One forearm section of a finger exoskeleton: it turns on an elbow at one end and holds a roll bearing and its angle sensor at the other. Datum: the bearing cap's front face on the roll axis, x toward the elbow, z up.

- Cap: flange 15 × 15, x 0 to 3; spigot 10 × 10 to x 11; keel 6.4 wide from the spigot down to z −7.5.
- A shaft head, 8 across flats, turns from x 11 to 15.
- Sensor board 11 × 16.4 × 0.8, corners cut 1.5 at 45°, rear face at x 17.5, centred within 0.2; plugs 7 wide behind both ends. It must go in after the shaft.
- Bottom cover at z −7.5, 15 wide, M2 screw at x 30.5.
- Elbow axis at x 43.5, along y: fork gap 8.3, a steel bush 8 long and 4.56 across. Travel −37 to 103°; the fork's upper stop face stands at 152° from straight ahead.
- Push: 4.8 N through the elbow.
- Ten a year.

The sensor board goes in last, so the housing is a channel open at the bottom. ABS, printed solid on its top face, gives this shape with supports inside the channel only under the two ledges for the cap, which overhang 1.8 mm. They come out through the open front end, and the ledges are trimmed flat there.

Ledges fit round the cap's spigot and keel with 0.15 mm a side for epoxy; the spigot rests on them, with 0.3 mm above it. Behind them the channel is 11.3 mm wide, which clears the corners of the turning head by 1 mm and leaves side walls of 1.85 mm. Ribs form a slot for the board. The slot ends in a V that meets the board's cut corners, so pushing the board home centres it and sets its angle. The roof is open there for the upper plug.

At the elbow a tongue 7 mm wide goes into the 8.3 mm fork. Its seat is reamed to 4.5 mm, so the bush presses in and stands 0.5 mm proud on each side. The tongue's heel ends at 115°: 37° of extension brings it to the fork's face at 152°. Its lower flank stops the other way.

CAD program (CadQuery, mm):

```python
"""J3 housing."""

import math
import cadquery as cq

J2_TO_CROSSING = 59
J2_RANGE = {"index": (-37, 103), "thumb": (10, 103)}  # J2 is the elbow: its travel in degrees; this housing is the index finger's
INSERT_D = 3
INSERT_HOLE = 3.6
ROLL_BEARING = dict(bore=3, outer=7, width=3, ring=4.3)  # 683ZZ
MAGNET_H = 2.5
PLAY = 0.15
LEAD_IN = 0.3
TONGUE_W, TONGUE_R, FORK_STOP = 7, 5, 152  # the last is the angle of the face that stops the tongue's heel
ENCODER_BOARD, ENCODER_BOARD_T, ENCODER_BOARD_CORNER, CHIP_H, AIR_GAP = 11, 0.8, 1.5, 1, 0.9
SOCKET_ROOM = (7.6, 2.2)
LONG_BOARD = 16.4
HEAD_STEP = (4.4, 0.4)
HEAD_H = 3.2
HEAD_CUP = 2.3
HEAD_TO_BOARD = HEAD_STEP[1] + HEAD_H - HEAD_CUP + MAGNET_H + AIR_GAP + CHIP_H + ENCODER_BOARD_T
CAP_FROM_CROSSING = 15.5
CAP_T = 3
SPACER_L = 5
BUSH_SEAT = 4.5
CAP_L = 2 * ROLL_BEARING["width"] + SPACER_L
HOUSING_W, HOUSING_Z, HOUSING_R = 15, (-7.5, 7.5), 1.2
CAVITY, SPIGOT, KEEL_W = 11.3, 10, 6.4
J3_HOUSING_START = 9.5
J3_CAVITY_END = 27
REAR_SCREW = 3.5
RIB_T, RIB_H = 1.2, 0.8
ROLL_BOARD_X = CAP_L + HEAD_TO_BOARD
BOARD_SLOT_X = (ROLL_BOARD_X - ENCODER_BOARD_T - 2 * PLAY, ROLL_BOARD_X)
J3_HOUSING_L = J2_TO_CROSSING - CAP_FROM_CROSSING - J3_HOUSING_START


def polar(r, angle):
    return r * math.cos(math.radians(angle)), r * math.sin(math.radians(angle))


def ends(size):
    """From and to; a single number is a width about the origin."""
    return sorted(size) if isinstance(size, (tuple, list)) else (-size / 2, size / 2)


def block(x, y, z):
    spans = [ends(size) for size in (x, y, z)]
    return (
        cq.Workplane("XY")
        .box(*(hi - lo for lo, hi in spans))
        .translate(tuple(sum(span) / 2 for span in spans))
    )


def seat(body, d, workplane, depth):
    """A hole with a 90 degree lead-in, drilled against the workplane's normal."""
    return body.copyWorkplane(workplane).cskHole(d, d + 2 * LEAD_IN, 90, depth)


def tongue(digit):
    """The elbow's tongue seen along J2: its lower flank is the stop in flexion, its heel the stop in extension."""
    top = HOUSING_Z[1]
    root = -(J3_HOUSING_START + 1)
    heel = 180 - (FORK_STOP + J2_RANGE[digit][0])
    return (
        cq.Workplane("XZ")
        .moveTo(root, -TONGUE_R)
        .lineTo(0, -TONGUE_R)
        .threePointArc((TONGUE_R, 0), polar(TONGUE_R, heel))
        .lineTo(*polar(top, heel))
        .threePointArc(polar(top, (heel + 90) / 2), (0, top))
        .lineTo(root, top)
        .close()
        .extrude(TONGUE_W / 2, both=True)
    )


def board_slot():
    """The way of a long encoder board, seen along its axis. The board's cut corners stop in the V, which centres and clocks it for the epoxy."""
    side, top, flat = ENCODER_BOARD / 2 + PLAY, LONG_BOARD / 2, ENCODER_BOARD / 2 - ENCODER_BOARD_CORNER
    front, rear = BOARD_SLOT_X
    return (
        cq.Workplane("YZ", origin=(front, 0, 0))
        .polyline([(side, -top), (side, top - side + flat), (flat, top), (-flat, top), (-side, top - side + flat), (-side, -top)])
        .close()
        .extrude(rear - front)
    )


def housing_box(length, cavity_end):
    """A channel, open below, with ledges for the cap's spigot and ribs for the encoder board."""
    bottom, top = HOUSING_Z
    body = (
        block((CAP_T, length), HOUSING_W, HOUSING_Z)
        .edges("|X and >Z")
        .fillet(HOUSING_R)
        .cut(block((CAP_T, CAP_L), SPIGOT + 2 * PLAY, (-SPIGOT / 2, SPIGOT / 2 + 2 * PLAY)))
        .cut(block((CAP_T, CAP_L), KEEL_W + 2 * PLAY, (bottom, 0)))
        .cut(block((CAP_L, cavity_end), CAVITY, (bottom, CAVITY / 2)))
    )
    front, rear = BOARD_SLOT_X
    for side in (-1, 1):
        for x in ((front - RIB_T, front), (rear, rear + RIB_T)):
            body = body.union(block(x, (side * (CAVITY / 2 - RIB_H), side * CAVITY / 2), (bottom, CAVITY / 2)))
    body = body.cut(board_slot()).cut(block((rear, rear + SOCKET_ROOM[1]), SOCKET_ROOM[0], (0, top)))
    return seat(body, INSERT_D, cq.Workplane("YX", origin=(length - REAR_SCREW, 0, bottom)), INSERT_HOLE)


digit = "index"

axis = J2_TO_CROSSING - CAP_FROM_CROSSING
housing = housing_box(J3_HOUSING_L, J3_CAVITY_END).union(tongue(digit).translate((axis, 0, 0)))
housing = seat(housing, BUSH_SEAT, cq.Workplane("ZX", origin=(axis, TONGUE_W / 2, 0)), TONGUE_W)

result = housing
```
